A HEPA filter is pulled against a sheet-metal wall by four clamps, each with one M6 screw. This part stands round the screw, between clamp and wall, and stops the clamp when the gasket is squeezed enough.

- The stack is a filter 80 mm deep and a foam gasket 5 thick. The clamp's underside lies on the filter's front.
- The gasket must be squeezed by 25 to 40 %. Between the clamps it is squeezed less than at them, by an estimated 8 points.
- Clamp and wall have 6.6 holes for the screw.
- From the screw's axis it is 10 to a filter guide on one side and 22 to the clamp's heel on the other.
- Whatever force the fitter puts on the screw beyond the gasket's passes through this part.
- It stands in H14-filtered air and must leave no chips or rust there.
- Quantity: 1920 a year.

The length is what matters: 83.2 mm. It leaves the gasket 83.2 - 80 = 3.2 thick, a squeeze of 1.8 / 5 = 36 %. Between the clamps that falls to about 28 %, still above the 25 % limit. A length of 83.7 would give 26 % at the clamps and too little between them.

The rest is stock tube, 10 x 1.5, in 304. Its 7 mm bore slides over the M6 screw, and its rim stands on solid metal round the 6.6 holes. At 5 mm radius it keeps 5 clear of the filter guide. Its section is π / 4 x (10² - 7²) = 40 mm², twice the 20 mm² of an M6 thread, so a firmly tightened screw does not crush it.

Sawing needs no tooling for so plain a piece. Tumbling then takes off the burrs, which could otherwise drop into the clean air, and stainless needs no coating on its cut ends.

The model, in build123d:

```python
"""Clamp spacer. The clamp comes tight on this tube when the gasket is squeezed by 36 %."""

from build123d import *

HEPA_D = 80
HEPA_X = 110
HEPA_GASKET = 5
HEPA_SQUEEZE = 1.8
FILTER_WALL_X = HEPA_X + HEPA_D + HEPA_GASKET - HEPA_SQUEEZE
SPACER_D, SPACER_WALL, SPACER_L = 10, 1.5, FILTER_WALL_X - HEPA_X
CUT = Mode.SUBTRACT
bore = SPACER_D - 2 * SPACER_WALL
d = SPACER_D
t = SPACER_L

with BuildPart() as piece:
    with BuildSketch():
        Circle(d / 2)
        Circle(bore / 2, mode=CUT)
    extrude(amount=t)

result = piece.part
```
